The body is the shell of an angle stop valve, carrying drinking water at up to 8.6 bar and 71 °C from a 1/2-14 NPT wall nipple, onto which a spanner turns it, to an outlet square to the inlet. Measured up from the inlet face, the outlet axis is at 30.7 mm, where a 14.5 mm ball slides in from the mouth; measured from the vertical stem axis, an 11 mm seat rests 8 mm behind, and a flanged M16 × 1 adapter bears on the mouth 12 mm in front, with a 14 × 1.5 mm O-ring in a groove 14.5 mm across and 2.1 mm wide. An 8 mm stem enters from below, its 9.8 mm collar stopping at 38.3 mm; the handle turns just above 46 mm, and its two tabs, at 6.3 to 8.6 mm radius and reaching down to 43.5 mm, need a 3.6 mm wide stop opposite the outlet that takes 5 N m. The yearly need is 100,000.

Drinking water calls for low-lead brass, C46500. At 100,000 a year a hot forging pays for its dies and puts metal only where it is needed. It parts through both axes, with the hexagon's corners on the parting plane.

The 24 mm hexagon leaves 1.4 mm of wall outside the pipe thread. The thread is 13.6 mm long in a 15.5 mm deep inlet, so a small nipple can go one turn further.

A 15 mm chamber passes the ball, inside a 20 mm barrel with 2.5 mm walls. The mouth swells to 21.8 mm around the 16.8 mm seal bore, which squeezes the O-ring 23%. Rear pocket and mouth are cut in one holding, because the 20 mm between them sets the seats' squeeze.

The stop lug joins both boss and barrel. At 700 N its root sees about 100 MPa. Two pads, 20.2 mm across, give the machining jaws a grip. The thinnest spot is about 1 mm, at the boss's root.

The part in FreeCAD (millimetres):

```python
"""Body."""

import FreeCAD as App
import Part
from FreeCAD import Vector
from math import atan, atan2, cos, degrees, radians, sin, sqrt, tan

HEX_AF, HEX_H, HEX_CORNER, HEX_DOME = 24, 16.5, 2, 2.5
HEX_SHOULDER, HEX_CHAMFER = 8, 33  # degrees
NECK_D, AXIS_Z = 19.2, 30.7
BARREL_D, BARREL_BACK, BARREL_ROUND = 20, 10, 2
BARREL_DOME = 1.6
PAD_AF, PAD_H = 20.2, 10.2
PAD_CROWN, PAD_ROUND, PAD_END = 50, 1.6, 3  # radii
COLLAR_D, COLLAR_BACK, COLLAR_ROUND, MOUTH = 21.8, 5, 1, 12
BOSS_D, BOSS_TOP = 11.5, 46
LUG_W, LUG_REACH = 3.6, 9.3
LUG_BLEND = 0.8
BLEND, FORGE_DRAFT = 0.5, 4
NPT_PITCH_D, NPT_PITCH, NPT_TAPER = 19.77, 25.4 / 14, 1 / 16  # 1/2-14 NPT at the face, ASME B1.20.1
NPT_HEIGHT, NPT_FLANK = 1.4, 30  # the full form, 1.29 to 1.45 high
NPT_L, INLET_DEPTH = 13.6, 15.5  # thread for a nipple made wrench tight, and room for one turn more
NPT_RELIEF_D, NPT_RELIEF_W = 20.7, 1  # the relief slopes to the floor, clear of the nipple's chamfer
THROAT_D = 10
JOINT_D, JOINT_PITCH, JOINT_DEPTH = 16, 1, 6.9  # M16 x 1 for the adapter; its core runs on as the ball's chamber
SEAL_BORE = 16.8
SEAL_W = 2.1
EDGE = 0.3
LEAD_IN = 0.5
LEAD_ANGLE = 30
PORT_D = 7
SEAT_D = 11
SEAT_BACK = 8
POCKET_DEPTH = 2.8
STEM_D = 8
SHOULDER = 7.6

X, Y, Z = Vector(1, 0, 0), Vector(0, 1, 0), Vector(0, 0, 1)


def slope(angle):
    return tan(radians(angle))


NPT_MINOR_R, NPT_MAJOR_R = (NPT_PITCH_D - NPT_HEIGHT) / 2, (NPT_PITCH_D + NPT_HEIGHT) / 2
NPT_END = NPT_L + NPT_PITCH / 2
NPT_FLAT = NPT_PITCH / 2 - NPT_HEIGHT * slope(NPT_FLANK)
POCKET_RIM = SEAT_BACK - POCKET_DEPTH
LEAD_STEP = LEAD_IN * slope(LEAD_ANGLE)
INLET_CHAMFER = [(HEX_AF / 2 - EDGE, 0), (HEX_AF / 2 + HEX_CORNER, (HEX_CORNER + EDGE) * slope(HEX_CHAMFER))]
INLET_BORE = [(NPT_MAJOR_R + EDGE, 0), *[(NPT_MINOR_R - z * NPT_TAPER / 2, z) for z in (NPT_HEIGHT + EDGE, INLET_DEPTH)]]
NPT_RELIEF = [(NPT_RELIEF_D / 2, NPT_L), (NPT_RELIEF_D / 2, NPT_L + NPT_RELIEF_W), INLET_BORE[-1]]
STEM_BORE = [(THROAT_D / 2, INLET_DEPTH), (THROAT_D / 2, AXIS_Z + SHOULDER), (STEM_D / 2 + LEAD_STEP, AXIS_Z + SHOULDER),
             (STEM_D / 2, AXIS_Z + SHOULDER + LEAD_IN), (STEM_D / 2, BOSS_TOP)]


def arc_centre(start, end, angle):
    """Centre of the arc that leaves start at the given angle, in degrees, and runs to end."""
    chord = end - start
    turn = atan2(chord.y, chord.x) - radians(angle)
    radius = chord.Length / 2 / sin(turn)
    return start + Vector(-sin(radians(angle)), cos(radians(angle)), 0) * radius


def corner_arc(before, corner, after, radius):
    """Start, centre and end of the arc that rounds a corner between two lines."""
    back, ahead = (before - corner).normalize(), (after - corner).normalize()
    half = back.getAngle(ahead) / 2
    return (corner + back * (radius / tan(half)),
            corner + (back + ahead).normalize() * (radius / sin(half)),
            corner + ahead * (radius / tan(half)))


def dome_arc(corner, dome, radius):
    """Start, centre and end of the arc from an upright line to a dome, given by its centre.

    The radius is positive outside the dome and negative inside it.
    """
    dome_r = corner.distanceToPoint(dome)
    reach, x = dome_r + radius, corner.x + radius
    centre = Vector(x, dome.y + sqrt(reach ** 2 - (x - dome.x) ** 2), 0)
    return Vector(corner.x, centre.y, 0), centre, dome + (centre - dome) * (dome_r / reach)


def outline_face(*steps):
    """Face of a closed outline of points and arcs, each arc as its start, centre and end."""
    edges = []
    here = steps[-1][2] if isinstance(steps[-1], tuple) else steps[-1]
    for step in steps:
        start, centre, end = step if isinstance(step, tuple) else (step, None, step)
        if here.distanceToPoint(start) > 1e-6:
            edges.append(Part.LineSegment(here, start).toShape())
        if centre is not None:
            middle = centre + ((start - centre) + (end - centre)).normalize() * start.distanceToPoint(centre)
            edges.append(Part.Arc(start, middle, end).toShape())
        here = end
    return Part.Face(Part.Wire(edges))


def polygon_face(points):
    return Part.Face(Part.makePolygon([*points, points[0]]))


def curve_edges(shape):
    """Edges of a shape, without the poles of its spheres, which have no curve."""
    return [e for e in shape.Edges if not e.Degenerated]


def is_along(edge, axis):
    return isinstance(edge.Curve, Part.Line) and abs(edge.Curve.Direction.dot(axis)) > 0.9999


def barrel_bore(thread_d=JOINT_D):
    """Seal bore, thread, ball chamber and the rear seat's pocket."""
    core_r, end = (JOINT_D - JOINT_PITCH) / 2, JOINT_DEPTH - MOUTH
    return [(SEAL_BORE / 2 + LEAD_STEP, -MOUTH), (SEAL_BORE / 2, LEAD_IN - MOUTH), (SEAL_BORE / 2, SEAL_W - MOUTH),
            (thread_d / 2, SEAL_W - MOUTH + (SEAL_BORE - thread_d) / 2), (thread_d / 2, end), (core_r, end),
            (core_r, POCKET_RIM), (SEAT_D / 2 + EDGE, POCKET_RIM), (SEAT_D / 2, POCKET_RIM + EDGE), (SEAT_D / 2, SEAT_BACK)]


def body_forging():
    """The body's outside, parted on the YZ plane: inlet, barrel with collar, stem boss with stop lug, and two gripping pads."""
    axis_point = Vector(0, 0, AXIS_Z)

    foot, rim = Vector(NECK_D / 2, HEX_H, 0), Vector(HEX_AF / 2 + HEX_CORNER, HEX_H - HEX_DOME, 0)
    dome = arc_centre(foot, rim, -HEX_SHOULDER)
    foot_blend = dome_arc(foot, dome, BLEND)
    neck = outline_face(
        Vector(0, AXIS_Z, 0), Vector(NECK_D / 2, AXIS_Z, 0),
        foot_blend, (foot_blend[2], dome, rim),
        Vector(rim.x, 0, 0), Vector(0, 0, 0),
    ).rotated(Vector(0, 0, 0), X, 90).revolve(Vector(0, 0, 0), Z, 360)
    hex_r = HEX_AF / 2 / cos(radians(30))
    inlet = polygon_face(
        [Vector(hex_r * cos(radians(a)), hex_r * sin(radians(a)), 0) for a in range(30, 390, 60)]
    ).extrude(Vector(0, 0, AXIS_Z))
    inlet = inlet.makeFillet(HEX_CORNER, [e for e in inlet.Edges if is_along(e, Z)])
    inlet = inlet.common(neck)
    inlet = inlet.makeFillet(BLEND, [e for e in curve_edges(inlet) if isinstance(e.Curve, Part.BSplineCurve)])

    front = -(COLLAR_BACK + MOUTH) / 2
    pad_front, pad_back = Vector(PAD_AF / 2, front, 0), Vector(PAD_AF / 2, BARREL_BACK, 0)
    pad_inside = Vector(PAD_AF / 4, BARREL_BACK + PAD_AF / 4 * slope(FORGE_DRAFT), 0)
    plan = outline_face(
        Vector(PAD_AF / 4, front, 0), pad_front,
        corner_arc(pad_front, pad_back, pad_inside, PAD_END),
        pad_inside,
    )
    crown_axis = Vector(PAD_AF / 2 - PAD_CROWN, 0, AXIS_Z)
    pad = plan.translated(axis_point).rotated(crown_axis, Y, -90).revolve(crown_axis, Y, 180)
    pad = pad.common(Part.makeBox(2 * PAD_AF, 2 * MOUTH, PAD_H, Vector(-PAD_AF, -MOUTH, AXIS_Z - PAD_H / 2)))
    pad = pad.makeFillet(PAD_ROUND, [e for e in curve_edges(pad)
                                     if is_along(e, Y) and PAD_AF / 3 < e.CenterOfMass.x < BARREL_D / 2])
    far_pad = pad.mirror(Vector(0, 0, 0), X)

    corners = [Vector(COLLAR_D / 2, -MOUTH, 0), Vector(COLLAR_D / 2, (BARREL_D - COLLAR_D) / 2 - COLLAR_BACK, 0),
               Vector(BARREL_D / 2, -COLLAR_BACK, 0), Vector(BARREL_D / 2, BARREL_BACK, 0)]
    crown, mouth = Vector(0, BARREL_BACK + BARREL_DOME, 0), Vector(0, -MOUTH, 0)
    dome = arc_centre(crown, corners[-1], 0)
    back_round = dome_arc(corners[-1], dome, -BARREL_ROUND)
    barrel = outline_face(
        mouth,
        corner_arc(mouth, corners[0], corners[1], COLLAR_ROUND),
        corner_arc(corners[0], corners[1], corners[2], BARREL_ROUND),
        corner_arc(corners[1], corners[2], corners[3], BLEND),
        back_round, (back_round[2], dome, crown),
    ).translated(axis_point).revolve(axis_point, Y, 360)

    boss = Part.makeCylinder(BOSS_D / 2, BOSS_TOP - AXIS_Z, axis_point)
    lug = Part.makeBox(LUG_W, LUG_REACH, BOSS_TOP - AXIS_Z, Vector(-LUG_W / 2, 0, AXIS_Z))
    boss = boss.fuse(lug).removeSplitter()
    boss = boss.makeFillet(LUG_BLEND, [e for e in boss.Edges
                                       if is_along(e, Z) and BOSS_D / 4 < e.CenterOfMass.y < BOSS_D / 2])
    boss = boss.makeFillet(BLEND, [e for e in boss.Edges
                                   if is_along(e, Z) and e.CenterOfMass.y > LUG_REACH - BLEND / 2])

    forging = barrel.fuse(inlet)
    # where the neck meets the barrel
    forging = forging.makeFillet(BLEND, [e for e in curve_edges(forging)
                                         if isinstance(e.Curve, Part.BSplineCurve)
                                         and HEX_H + 2 * BLEND < e.CenterOfMass.z < AXIS_Z - BLEND])
    forging = forging.fuse(boss)
    # where the boss and its lug meet the barrel
    around = App.BoundBox(-BOSS_D / 2, -BOSS_D / 2, AXIS_Z + BOSS_D / 2,
                          BOSS_D / 2, BARREL_BACK, BOSS_TOP - BLEND)
    forging = forging.makeFillet(BLEND, [e for e in curve_edges(forging)
                                         if not is_along(e, Z) and around.isInside(e.CenterOfMass)])
    return forging.multiFuse([pad, far_pad])


body = body_forging()
for profile in (
    [(0, 0), *INLET_BORE, *STEM_BORE, (0, BOSS_TOP)],
    [(0, NPT_L), *NPT_RELIEF],
    [*INLET_CHAMFER[::-1], (HEX_AF, 0)],
):
    body = body.cut(polygon_face([Vector(0, r, z) for r, z in profile]).revolve(Vector(0, 0, 0), Z, 360))

profile = [(0, -MOUTH), *barrel_bore(),
           # a recess inside the seat's floor
           (PORT_D / 2, SEAT_BACK), (PORT_D / 2, SEAT_BACK + EDGE), (0, SEAT_BACK + EDGE)]
body = body.cut(polygon_face([Vector(0, y, AXIS_Z + r) for r, y in profile]).revolve(Vector(0, 0, AXIS_Z), Y, 360))

# The pipe thread seals on its own flanks and crests, so it is drawn in full, turn by turn
cone_angle = atan(NPT_TAPER / 2)
for turn in reversed(range(round(NPT_END / NPT_PITCH))):
    z = NPT_END - turn * NPT_PITCH
    root, depth = NPT_MAJOR_R - z * NPT_TAPER / 2, NPT_HEIGHT + NPT_FLAT / 2
    half_root, half_mouth = NPT_FLAT / 2, NPT_FLAT / 2 + depth * slope(NPT_FLANK)
    # the helix's height is measured along the cone's side
    helix = Part.makeHelix(NPT_PITCH, NPT_PITCH / cos(cone_angle), root, degrees(cone_angle))
    # turned over, it widens on its way down to the face
    helix.rotate(Vector(0, 0, 0), X, 180)
    helix.translate(Vector(0, 0, z))
    groove = Part.makePolygon([
        Vector(root - depth, 0, z - half_mouth), Vector(root, 0, z - half_root),
        Vector(root, 0, z + half_root), Vector(root - depth, 0, z + half_mouth),
        Vector(root - depth, 0, z - half_mouth),
    ])
    body = body.cut(Part.Wire(helix.Edges).makePipeShell([groove], True, True))

result = body
Part.show(result)
```
